This is the body of a two-stage air cylinder that releases tools in a spindle. Datum: front face.

- Screws onto an M58 × 1.5 neck that reaches 13 mm in.
- Front piston: 74.8 mm across, 8 mm thick, with an O-ring. Its front face moves from 22.5 to 14 mm, where the body must stop it.
- Divider, fitted from the rear: 74.85 mm across from 34.5 to 41.5 mm, with an O-ring at 38.5 mm; then a skirt up to 79.85 mm across, ending at 69 mm. The skirt is the rear piston's bore.
- End cap: M82 × 1.5 from 69 to 76 mm; its rim closes the body at 79 mm.
- The divider's vent opens into a clear ring between 41.5 and 47.5 mm, and must reach the outside at 270°.
- Air: 6 bar. Thrust on the end cap: 5.0 kN.
- Hoses run alongside, outside 92 mm diameter. A 14 mm motor cable leaves its gland 20 mm ahead of the front face, 45 mm from the axis, and bends outward from there.
- 600 a year.

Everything goes in from the rear, so the bore only grows that way: M58 thread, 75 mm, 80 mm, M82 thread. Both bores are cut in one chucking, which keeps piston and divider in line. The body is turned from 6061 and hard-anodised, because the O-ring rubs on the 75 mm bore.

The step at 14 mm is the front piston's stop. The step at 41.5 mm locates the divider, which the end cap then traps.

The outside is 86 mm, clear of the hoses, with a cone at the front where the cable bends past. That leaves 5.5 mm of wall round the front piston, stressed by 0.6 × 37.5 / 5.5 = 4 MPa. The thinnest place is the 82.6 mm relief ahead of the rear thread, with 1.7 mm of wall. The end cap's thrust gives 5,000 / 450 mm² = 11 MPa there, still low. A 3 mm hole at 45 mm vents the space behind the divider.

The cable must start to bend at its gland, at a radius of 70 mm or less. Over the 28 mm to the cone's rear end it then moves out by 77 − √(77² − 28²) = 5.3 mm, and it needs 5 mm. A cable led straight to the front face would hit the cone.

The part in build123d (millimetres):

```python
"""Cylinder."""

from collections import namedtuple
from build123d import *

Thread = namedtuple("Thread", "d pitch start end male")
Holes = namedtuple("Holes", "circle angles z d depth flat tap tapped", defaults=(False, None, 0))  # depth < 0: forward


def polar(circle, angle, z):
    return Rot(Z=angle) * Pos(circle / 2, 0, z)


M8 = (8, 1)
M10 = (10, 1)
M18 = (18, 1)
M35 = (35, 1.5)
M45 = (45, 1.5)
M58 = (58, 1.5)
M82 = (82, 1.5)
EDGE = 0.3
RELIEF_W = 3
ROOT_R = 0.6
CYLINDER_D = 86
LOCK_RING_AT = 478
CYLINDER_AT = 484
LID_AT = 563
Bearing = namedtuple("Bearing", "bore outside width land")
REAR = Bearing(35, 62, 14, 44)
FRONT_AT = 34
REAR_AT = 338
REAR_SPACER_L = 8
REAR_NUT_AT = REAR_AT + 2 * REAR.width + REAR_SPACER_L
FRONT_NUT_AT = 14
SHAFT_END_AT = 398
CONE_AT = -1.5
STROKE = 7
DRAWBAR_AT = 55
STOP_COLLAR_AT = 71
STOP_AT = 85
DISCS = 80
DISC_PITCH = 1.8
STACK_AT = 240
DRAW_NUT_AT = STACK_AT + DISCS * DISC_PITCH
DRAW_NUT_L = 38
PILOT_L = 20
SPOUT_L = 5
RECOIL = 0.8
ROD_GAP = 0.7
CATCH_AT = 384
NECK_AT = 391
BORE_D = 75
LINER_D = 80
PISTON_L = 8
STEP_AT = 498
PISTON_STROKE = ROD_GAP + RECOIL + STROKE
ROD_AT, PISTON_AT, PISTON_2_AT = DRAW_NUT_AT + DRAW_NUT_L + ROD_GAP, STEP_AT + PISTON_STROKE, 536
DIVIDER_AT = 518.5
DIVIDER_L = 8
END_CAP_AT = PISTON_2_AT + PISTON_L
LINER_END_AT = 553
VENT = 270
VENT_AT = 527
NECK_L = STEP_AT - 1 - NECK_AT
FRONT_NUT_L, REAR_NUT_L, CATCH_L = FRONT_AT - FRONT_NUT_AT, CATCH_AT - REAR_NUT_AT, SHAFT_END_AT - CATCH_AT
LOCK_RING_L = CYLINDER_AT - LOCK_RING_AT
CYLINDER_L = LID_AT - CYLINDER_AT
CONE_L, STOP_COLLAR_L, DRAWBAR_L = STOP_COLLAR_AT - 2 - CONE_AT, STOP_AT - STOP_COLLAR_AT, ROD_AT - 3 - DRAWBAR_AT
BOSS_AT = PISTON_AT + PISTON_L
BOSS_L = PISTON_2_AT - BOSS_AT
THREADS = {
    "Shaft": [Thread(*M45, FRONT_NUT_AT, FRONT_AT - 1 - RELIEF_W, True),
              Thread(*M35, REAR_NUT_AT - 1 + RELIEF_W, SHAFT_END_AT, True)],
    "Front nut": [Thread(*M45, 0, FRONT_NUT_L - RELIEF_W, False)],
    "Rear nut": [Thread(*M35, 0, REAR_NUT_L, False)],
    "Catch collar": [Thread(*M35, 0, CATCH_L, False)],
    "Drawbar": [Thread(*M8, SPOUT_L, STOP_AT - DRAWBAR_AT - 2, True),
                Thread(*M10, DRAW_NUT_AT + PILOT_L + 2 - DRAWBAR_AT, DRAWBAR_L, True)],
    "Stop collar": [Thread(*M8, 0, STOP_COLLAR_L, False)],
    "Drawbar nut": [Thread(*M10, PILOT_L, DRAW_NUT_L, False)],
    "Clamping cone": [Thread(*M8, CONE_L - 22, CONE_L, False)],
    "Neck": [Thread(*M58, LOCK_RING_AT - NECK_AT, NECK_L, True)],
    "Lock ring": [Thread(*M58, 0, LOCK_RING_L, False)],
    "Cylinder": [Thread(*M58, 0, STEP_AT - CYLINDER_AT, False), Thread(*M82, CYLINDER_L - 10, CYLINDER_L, False)],
    "End cap": [Thread(*M82, LINER_END_AT - END_CAP_AT, LID_AT - END_CAP_AT - RELIEF_W, True)],
    "Piston": [Thread(*M18, 0, PISTON_L, False)],
    "Push rod": [Thread(*M18, -PISTON_L, -2, True), Thread(*M18, BOSS_L + 2, BOSS_L + PISTON_L, True)],
}
CYLINDER_CROSS = {"vent": Holes(CYLINDER_D, [VENT], VENT_AT + 2 - CYLINDER_AT, 3, 5)}


def turned(start, outside, bore=(), edge=EDGE, roots=()):
    """Revolves a section, chamfers its square edges and rounds its roots (diameter, z).
    A step is (diameter, end[, chamfer]); two diameters: a cone."""
    sides = []
    for steps in (outside, bore or [(0, outside[-1][1], 0)]):
        z, side = start, {}
        for d, end, *size in steps:
            for diameter, level in zip(d if isinstance(d, tuple) else (d, d), (z, end)):
                side[diameter / 2, level] = size[0] if size else edge
            z = end
        sides.append(list(side.items()))
    corners = sides[0] + sides[1][::-1]
    points = [Vector(point) for point, _ in corners]
    with BuildSketch(Plane.XZ) as section:
        Polygon(*points, align=None)
        for k, (_, size) in enumerate(corners):
            before, after = points[k] - points[k - 1], points[(k + 1) % len(points)] - points[k]
            if size and before.normalized().cross(after.normalized()).Z > 0.99:
                chamfer(section.vertices().sort_by_distance(points[k])[0], size)
        for d, z in roots:
            fillet(section.vertices().sort_by_distance((d / 2, z))[0], ROOT_R)
    revolve(section.sketch, Axis.Z)


def mouths(holes, cross=False):
    """Where the holes of a pattern begin, each with z pointing into the metal."""
    turn = -90 if cross else 180 * (holes.depth < 0)
    return [polar(holes.circle, angle, holes.z) * Rot(Y=turn) for angle in holes.angles]


UP = (Align.CENTER, Align.CENTER, Align.MIN)


def drilled(patterns, cross=False):
    for holes in patterns.values():
        with Locations(*mouths(holes, cross)):
            Cylinder(holes.d / 2, abs(holes.depth), align=UP, mode=Mode.SUBTRACT)
            if holes.tap:
                Cylinder(holes.tap[0] / 2, holes.tapped, align=UP, mode=Mode.SUBTRACT)


front, rear = THREADS["Cylinder"]
with BuildPart() as part:
    turned(0, [((76, CYLINDER_D), 8), (CYLINDER_D, CYLINDER_L)],
           [(front.d, front.end), (BORE_D, DIVIDER_AT + DIVIDER_L - 1 - CYLINDER_AT, 0.8),
            (LINER_D, rear.start - RELIEF_W), (rear.d + 0.6, rear.start), (rear.d, CYLINDER_L, 0)])
    drilled(CYLINDER_CROSS, cross=True)

result = part.part
```
